- White side shell of a round delivery robot, from the door's front shells to the middle of the sensor side. 1,500 a year.
- Datum: robot's axis and the floor; y toward the sensors; bearings from the door toward +x.
- Flush with its neighbours, which end at bearings 78° and 180°: outer radius 241 at z = 238, 214.5 at z = 520, 212 at z = 880.
- Fixings, M4: on a plate's upper face at z = 329, at (188, 55) and (70, 183); under a plate at z = 545, at (174, 82), (122, 146) and (52, 182). The screws go in from inside, from the open front.
- A scanner looks out below z = 306, from y = −3 forward.
- A black sensor panel reaches down to z = 725 at the middle; its lower edge is to be covered.
- A dark oval panel, 102 wide, is glued on at bearing 94°, z 350 to 835.
- Hands, cleaning cloths, disinfectant.

A visible double-curved skin with fixings behind it suits a moulding in white ABS, with a 3.5 mm wall.

The shell wraps 102°. I pull it from the mould at bearing 129°, the middle, so that both edges lie 51° off the pull and release freely. No side core is needed.

Five lugs, each with two gussets, run along that same direction and meet the two plates. They bear on narrow rails, so flatness matters only there. Their 4.5 mm holes stand square to the pull, so they are drilled in a jig after moulding. No screw shows outside. The lugs themselves could: with a relief of only 0.9 mm beside the rails they would be 3.0 to 3.2 mm thick where they meet the skin, about 90% of its wall, and leave sink marks; 60%, 2.1 mm, is the usual limit. So the relief is 2 mm deep, which leaves 1.9 to 2.1 mm at the skin. Over the rails, where the screw's head presses, the lug keeps its full 3.5 mm.

Below z = 306 the skin is cut away from y = −3 forward for the scanner; the cut's corner has a 20 mm radius. The upper edge dips to z = 734 at the middle, which laps the sensor panel by 9 mm. A bevel up to 10 mm wide thins that edge to 1.2 mm.

Round the oval panel's lower end a 1 mm scoop leads into the black. It also runs some 2.5 mm in under the panel's edge, because a wall square to the skin there would catch in the mould on the door's side. The slot left under the edge, 1 mm high, would hold dirt. So I glue the panel on with a black two-part polyurethane, which fills such a gap and stands wiping with disinfectant; it is pressed out all along the scoop and wiped flush before it sets.

CAD program (build123d, mm):

```python
"""Right flank."""

import math
from functools import cache
from build123d import *

SHELL = 3.5  # wall of the white shells
SEAM = 0.6  # gap between two shells
JACKET_Z = 238
WAIST_R, WAIST_Z = 214.5, 520
LEAN = 0.4  # degrees by which the jacket narrows above the waist
FLARE_R = 1650
SIDE_SEAM = 78  # bearing of the upright seams
SLIT_Z1 = 306
SLIT_Y = -3
LAND = 1.2  # what a bevel leaves of an edge
NECKLINE = [(72, 882, 4), (84, 890, 4), (97, 899, 4), (109, 905, 5), (119, 891, 7), (133, 846, 9), (143, 790, 10), (153, 754, 10), (166, 738, 10), (180, 734, 10), (194, 738, 10)]  # round the sensor panel
FLANK_PULL = 129
PANEL_BEARING = 94
SCOOP, SCOOP_DEPTH = [((51, 470), (56, 470)), ((43, 400), (57, 398)), ((27, 367), (45, 340)), ((0, 350), (0, 318))], 1  # the bevel round the panel's lower end: x, z of both its edges
TIER_T = 6  # both plates that the lugs meet: aluminium, thick enough to tap
DECK_Z = 238
UPRIGHT_L = 307
BAY_DECK_Z = DECK_Z + UPRIGHT_L + TIER_T
ROOF_POST_L = 85
ROOF_Z = DECK_Z + ROOF_POST_L + TIER_T
UNDER_BAY = BAY_DECK_Z - TIER_T
LUG_T, LUG_W = 3.5, 20
FLANK_LOW_LUGS = [(188, 55), (70, 183)]  # on the plate at z = 329
FLANK_HIGH_LUGS = [(174, 82), (122, 146), (52, 182)]  # under the plate at z = 545; all are reached with the front off


def tan(degrees):
    return math.tan(math.radians(degrees))


def polar(bearing, r, z=0):
    return Vector(r * math.sin(math.radians(bearing)), -r * math.cos(math.radians(bearing)), z)


def both(half):
    """A row of points that ends on the centre line, with its mirror image."""
    return [*half, *((-x, z) for x, z in half[-2::-1])]


def sector(start, end, z0, z1, r=400):
    with BuildPart() as wedge:
        with BuildSketch(Plane((0, 0, 0), x_dir=polar(start, 1), z_dir=polar(start - 90, 1))):
            Polygon((0, z0), (r, z0), (r, z1), (0, z1), align=None)
        revolve(axis=Axis.Z, revolution_arc=end - start)
    return wedge.part


def trimmed(solid, face):
    """The larger part of a solid that a face cuts in two."""
    return max(solid.solid().split(face, keep=Keep.ALL), key=lambda s: s.volume)


def curve(points):
    steps = [0]
    for a, b in zip(points, points[1:]):
        steps.append(steps[-1] + (b - a).length)
    return steps


def band(inner, outer, inward, outward):
    """The ruled face of a bevel from one row of points to another, run on by so many millimetres of radius both ways."""
    rails = [[], []]
    for a, b in zip(inner, outer):
        rise = math.hypot(b.X, b.Y) - math.hypot(a.X, a.Y)
        rails[0].append(a - (b - a) * (inward / rise))
        rails[1].append(b + (b - a) * (outward / rise))
    return Face.make_surface_from_curves(*(Edge.make_spline(rail, parameters=curve(inner)) for rail in rails))


def lug(x, y, z, pull, hangs=False, nose=8):
    """A tab with two gussets, to be drilled at x, y. It bears on a plate (or under it) by two narrow rails, and runs out along the bearing of its mould. The relief beside the rails keeps it thin at the skin, against sink marks."""
    frame = Plane((x, y, z), x_dir=polar(pull, 1), z_dir=(0, 0, -1 if hangs else 1))
    slope = tan(0.55)

    def section(u):
        half, top, under, rib = LUG_W / 2 + u * slope * 2, LUG_T + u * slope, 2 - u * slope, 0.7 + u * slope
        high = top + 0.4 + (u + nose) * 0.3
        side = [(2.3, under), (2.3, 0), (4.3, 0), (4.3, under), (half, under), (half, top), (8 + rib, top), (8 + rib, high), (8 - rib, high), (8 - rib, top)]
        return Face(Wire.make_polygon([frame.from_local_coords((u, v, w)) for v, w in [*side, *((-v, w) for v, w in side[::-1])]]))

    with BuildPart() as tab:
        loft([section(-nose), section(80)], ruled=True)
    return tab.part


def jacket_radius(z):
    below = max(WAIST_Z - z, 0)
    return WAIST_R + (WAIST_Z - z) * tan(LEAN) + FLARE_R - math.sqrt(FLARE_R**2 - below**2)


@cache
def jacket(inset=0):
    """The waisted white body, or that body less a wall."""
    waist, top = (WAIST_R - inset, WAIST_Z), 1000
    with BuildPart() as body:
        with BuildSketch(Plane.XZ):
            with BuildLine():
                flare = JernArc(waist, (tan(LEAN), -1), FLARE_R + inset, 14)
                Polyline(flare @ 1, (0, (flare @ 1).Y), (0, top), (waist[0] - (top - WAIST_Z) * tan(LEAN), top), waist)
            make_face()
        revolve(axis=Axis.Z)
    return body.part.rotate(Axis.Z, 90)


def collared(shell, rows, pull):
    """Cuts a shell's upper edge along rows of (bearing, z, width), and bevels it."""
    inner, outer = [], []
    for k, (bearing, z, width) in enumerate(rows):
        before, after = rows[max(k - 1, 0)], rows[min(k + 1, len(rows) - 1)]
        way = Vector(math.radians(after[0] - before[0]) * WAIST_R, after[1] - before[1]).normalized()
        inner.append(polar(bearing, jacket_radius(z) - SHELL + LAND, z))
        outer.append(polar(bearing + math.degrees(width * way.Y / WAIST_R), jacket_radius(z), z - width * way.X))
    edge = Edge.make_spline(inner, parameters=curve(inner))
    square = Face.extrude(edge.moved(Location(polar(pull, -9))), polar(pull, 18))
    return trimmed(trimmed(shell, band(inner, outer, 2.2, 1)), square)


def panel_scoop():
    """What the bevel round a flank panel's lower end takes away; built at bearing 0, it runs out at both ends. Its back slopes in under the panel, for the mould to release; adhesive fills that slot."""
    on = lambda x, z, lift: Vector(x, -math.sqrt((jacket_radius(z) + lift) ** 2 - x * x), z)
    rows = list(zip(*(both(edge) for edge in zip(*SCOOP))))
    with BuildPart() as scoop:
        sections = []
        for k, (inner, outer) in enumerate(rows):
            lift = 1.5 * SCOOP_DEPTH * (k in (0, len(rows) - 1))
            root, rim = on(*inner, lift - SCOOP_DEPTH), on(*outer, lift)
            out = Vector(root.X, root.Y).normalized()
            sections.append(Face(Wire.make_polygon([root, root + (rim - root) * 1.5, root + out * 8, root - (rim - root).normalized() * 8 + out * 3.5])))
        loft(sections)
    return scoop.part


@cache
def flank_moulding():
    gap = math.degrees(SEAM / 2 / WAIST_R)
    with BuildPart() as flank:
        add(jacket())
        add(jacket(SHELL), mode=Mode.SUBTRACT)
        add(sector(SIDE_SEAM + gap, 180 - gap, JACKET_Z, 925), mode=Mode.INTERSECT)
        add(collared(flank.part, NECKLINE, FLANK_PULL), mode=Mode.REPLACE)
        with BuildSketch(Plane.YZ.offset(-10)):  # the lidar's slit
            with Locations((SLIT_Y, SLIT_Z1)):
                RectangleRounded(300, 120, 20, align=(Align.MIN, Align.MAX))
        extrude(amount=300, mode=Mode.SUBTRACT)
        add(panel_scoop().rotate(Axis.Z, PANEL_BEARING), mode=Mode.SUBTRACT)
        for z, places in ((ROOF_Z, FLANK_LOW_LUGS), (UNDER_BAY, FLANK_HIGH_LUGS)):
            for x, y in places:
                add(lug(x, y, z, FLANK_PULL, hangs=z == UNDER_BAY) & jacket(SHELL / 2))
    return flank.part


@cache
def make_right_flank():
    with BuildPart() as flank:
        add(flank_moulding())
        with Locations(*((x, y, ROOF_Z) for x, y in FLANK_LOW_LUGS), *((x, y, UNDER_BAY) for x, y in FLANK_HIGH_LUGS)):
            Cylinder(2.25, 2 * (LUG_T + 1), mode=Mode.SUBTRACT)
    return flank.part


result = make_right_flank()
```
